- Holds a dust sleeve on the rod of a robot's gas strut, so that the sleeve travels with the rod and covers the barrel.
- Rod: 45 mm, stepping down to a 36 mm land. The strut's head screws onto the rod's end, M30x2, and draws down toward that step, with this part between them.
- It is clamped in that joint and passes on part of the strut's force. Allow for the whole: 37 kN in use, 51 kN at worst, always in compression.
- Sleeve: steel tube, 104 mm outside, 100 mm inside, 330 mm long, hanging down from this part.
- A guard passes 62 mm from the rod's axis.
- Weld spatter and dust.
- 200 a year.

This is a thick washer with two jobs: bearing up to 51 kN between head and rod, and holding a light tube concentric.

The force crosses a narrow ring on the rod's step. After the edge chamfers it runs from 37.8 to 43.3 mm diameter, 350 mm², so the strut's pressure is 146 MPa. The head's tightening adds to it. Mild steel yields at 235 MPa, here 82 kN, which leaves 31 kN for the tightening: about 180 N m on the M30 thread. Up to that torque mild steel bears both, and it welds easily to the sleeve. A light alloy would save little and could not be welded to steel.

The disc is 16 mm thick. Its lower 8 mm, turned to 99.8 mm, centre the sleeve's bore. The upper 8 mm are 104 mm across, flush with the sleeve, with a small chamfer where the weld goes. Flush sides keep the guard's gap at 10 mm.

The 36.2 mm bore slips over the land with a little over 0.2 mm of play. Everything is round, so one turned piece does it. Paint follows after welding.

CAD program (CadQuery, mm):

```python
"""Sleeve cap. z runs up the rod from the shoulder at its lower end: the cap lies from 328, on the rod's upper step, to 344, under the head."""

import cadquery as cq

LEAD = 0.8  # lead-in of bores and spigots

STRUT_LEAST, STRUT_MOST = 690, 960
HEAD_DROP = 92
CAP_LIP = 8
CAP_SPIGOT = 50
LAND_D = 36
SLEEVE_D = 104
SLEEVE_BORE = 100
GLAND_TOP = STRUT_LEAST - HEAD_DROP - 2 * CAP_LIP
BARREL_TO = GLAND_TOP - CAP_LIP
ROD_LENGTH = STRUT_MOST - HEAD_DROP - 2 * CAP_LIP - (BARREL_TO - CAP_SPIGOT)  # between its shoulders

spigot = (
    cq.Workplane("XY", origin=(0, 0, ROD_LENGTH))
    .circle((SLEEVE_BORE - 0.2) / 2)
    .extrude(CAP_LIP)
    .faces("<Z")
    .edges()
    .chamfer(LEAD)
)

lip = (
    cq.Workplane("XY", origin=(0, 0, ROD_LENGTH + CAP_LIP))
    .circle(SLEEVE_D / 2)
    .extrude(CAP_LIP)
    .edges("%CIRCLE")
    .chamfer(LEAD)
)

SLEEVE_CAP = (
    spigot.union(lip)
    .faces(">Z")
    .workplane(origin=(0, 0, 0))
    .hole(LAND_D + 0.2)
    .edges(cq.selectors.RadiusNthSelector(0))
    .chamfer(LEAD)
)

result = SLEEVE_CAP
```
